This plate joins two robot arms and a torso, and fixes them to a kiosk counter that is wiped wet.

Datum: plate's middle on the counter; x rearward, y across.

- Arm housings at (0, ±175): six M5 on a 150 mm circle, two of them on the y axis; 6 mm dowels on that circle at 120° and 300° from +x.
- M5 stop pins 88 mm from each arm's centre: −28° and 195° at +y, mirrored at −y.
- A socket holder leaves downward at each arm: 39 mm wide in the middle, 114 mm long along y, ends R7.
- Torso block at (−40, 0): M5 screws from below at (±27, ±22), 6 mm dowels at (±25, 0), a 27 mm plug way.
- Six M5 countersunk screws from above, clear of turning skirts of radius 102 mm.
- Each arm, at its drives' peak: 38 N·m tipping, 16 N·m twisting.
- Room: 660 × 300 mm. Need: 30 a year.

The plate has to hold threads, lie flat and pass two large sockets. I choose 5 mm mild steel, laser-cut, then drilled, reamed and tapped. An M5 thread gets six turns in it, and the housings need nothing underneath. A twist of 16 N·m puts only 16 / 0.075 = 213 N on a whole ring of six screws. Tipping by 38 N·m pulls the hardest-loaded screw with 2 × 38 / (6 × 0.075) = 169 N.

The outline is 600 × 270 mm with R30 corners. The six counter screws sit 108 mm from the arms' centres. Their countersinks are 11.2 mm wide, so they begin at radius 102.4 mm, just outside the skirts. They are 2.85 mm deep and leave 2.15 mm of steel below.

The torso's screws are countersunk from below, so the plate still lies flat. The holder openings have 0.5 mm of play all round, so each socket drops out for service. A 0.5 mm chamfer breaks the upper edge, and powder coating protects the steel from wash water. The tapped and reamed holes are plugged during coating, or screws and dowels would not go in.

CAD program (FreeCAD, mm):

```python
"""Base plate."""

import math
import FreeCAD as App
import Part
from FreeCAD import Vector


def polar(radius, angle, about=(0, 0)):
    return (about[0] + radius * math.cos(math.radians(angle)), about[1] + radius * math.sin(math.radians(angle)))


def bolt_circle(diameter, count, start=0, about=(0, 0)):
    return [polar(diameter / 2, start + 360 * k / count, about) for k in range(count)]


ARM_SPACING = 350  # a raised forearm clears the chest with the base on either stop
BASE_SWING = (97, 110)  # from straight outward: to the front, where the elbow nears the chest, and to the rear
OVERTRAVEL = 1.5  # from the end of a joint's range to its stop
CLEAR = {3: 3.4, 4: 4.5, 5: 5.5}
SUNK_HEAD = 2.24  # ISO 10642, times the thread
DOWEL = (6, 10)
CENTRE = [(0, 0)]
PLATE = (270, 600, 5)
PLATE_CORNER, PLATE_EDGE = 30, 0.5  # radius, and the chamfer that breaks its upper edge
PLATE_MOUNTS = [polar(108, side * a, (0, side * ARM_SPACING / 2)) for side in (-1, 1) for a in (15, 90, 195)]  # round each skirt, for the countersunk M5 that come with the kiosk's counter
PLUG_WAY = 27
HOLDER_BOLTS = bolt_circle(100, 2)
HOLDER_EAR = 7
HOLDER_D = 35
HOLDER_PLAY = 0.5
HOUSING_BOLTS, HOUSING_DOWELS = bolt_circle(150, 6), bolt_circle(150, 2, 30)
STOP_PINS = {"Base stop pin": (10, 20, 5), "Shoulder stop pin": (10, 7, 5), "Elbow stop pin": (8, 7, 4), "Neck stop pin": (8, 18, 4)}  # diameter, length, thread
BASE_STOP_R = 88
PIN_TO_PIN = math.degrees(STOP_PINS["Base stop pin"][0] / BASE_STOP_R)
FOOT_BLOCK_AT = -40
FOOT_BOLTS = [(x, y) for x in (-27, 27) for y in (-22, 22)]
FOOT_DOWELS = bolt_circle(50, 2)


def around(circles):
    """The outline that runs anticlockwise round circles (x, y, r) and along their tangents."""
    following = circles[1:] + circles[:1]
    sides = []
    for (xa, ya, ra), (xb, yb, rb) in zip(circles, following):
        sides.append(math.degrees(math.atan2(yb - ya, xb - xa) - math.acos((ra - rb) / math.hypot(xb - xa, yb - ya))))
    edges = []
    for (xa, ya, ra), (xb, yb, rb), side, onward in zip(circles, following, sides, sides[1:] + sides[:1]):
        sweep = (onward - side) % 360
        start = Vector(*polar(ra, side, (xa, ya)), 0)
        end, middle, leave = [Vector(*polar(rb, a, (xb, yb)), 0) for a in (side, side + sweep / 2, side + sweep)]
        edges.append(Part.LineSegment(start, end).toShape())
        edges.append(Part.Arc(end, middle, leave).toShape())
    return Part.Face(Part.Wire(edges))


def holes(points, diameter, z0, z1):
    return [Part.makeCylinder(diameter / 2, z1 - z0, Vector(x, y, z0)) for x, y in points]


def sunk(points, size, mouth, far):
    """Clearance holes, countersunk for ISO 10642."""
    radius, rim = CLEAR[size] / 2, SUNK_HEAD * size / 2
    depth = rim - radius
    inward = Vector(0, 0, math.copysign(1, far - mouth))
    tools = []
    for x, y in points:
        top = Vector(x, y, mouth)
        tools.append(Part.makeCone(rim, radius, depth, top, inward))
        tools.append(Part.makeCylinder(radius, abs(far - mouth) - depth, top + inward * depth, inward))
    return tools


def arm_foot(side):
    """On the counter under an arm, with X pointing outward."""
    return App.Placement(Vector(0, side * ARM_SPACING / 2, 0), App.Rotation(Vector(0, 0, 1), side * 90))


def under_arms(points):
    spots = [arm_foot(side).multVec(Vector(x, y, 0)) for side in (-1, 1) for x, y in points]
    return [(spot.x, spot.y) for spot in spots]


def under_torso(points):
    return [(FOOT_BLOCK_AT + x, y) for x, y in points]


def swing_range(side):
    front, rear = BASE_SWING
    return sorted((side * front, -side * rear))


def base_stops():
    beyond = OVERTRAVEL + PIN_TO_PIN
    return [polar(BASE_STOP_R, side * 90 + end + math.copysign(beyond, end), (0, side * ARM_SPACING / 2)) for side in (-1, 1) for end in swing_range(side)]


def holder_outline(grow=0):
    return around([circle for spot in HOLDER_BOLTS for circle in ((*spot, HOLDER_EAR + grow), (0, 0, HOLDER_D / 2 + 2 + grow))])


plate = Part.makeBox(*PLATE, Vector(-PLATE[0] / 2, -PLATE[1] / 2, 0))
plate = plate.makeFillet(PLATE_CORNER, [e for e in plate.Edges if abs(e.CenterOfMass.z - PLATE[2] / 2) < 0.01])
plate = plate.makeChamfer(PLATE_EDGE, [e for e in plate.Edges if e.CenterOfMass.z > PLATE[2] - 0.01])

cuts = holes(under_arms(HOUSING_BOLTS) + base_stops(), 5, 0, PLATE[2])
cuts += holes(under_arms(HOUSING_DOWELS) + under_torso(FOOT_DOWELS), DOWEL[0], 0, PLATE[2])
for side in (-1, 1):
    holder = holder_outline(HOLDER_PLAY).extrude(Vector(0, 0, PLATE[2]))
    cuts.append(holder.transformed(arm_foot(side).toMatrix()))
cuts += holes(under_torso(CENTRE), PLUG_WAY, 0, PLATE[2])
cuts += sunk(under_torso(FOOT_BOLTS), 5, 0, PLATE[2])
cuts += sunk(PLATE_MOUNTS, 5, PLATE[2], 0)

result = plate.cut(cuts)
Part.show(result)
```
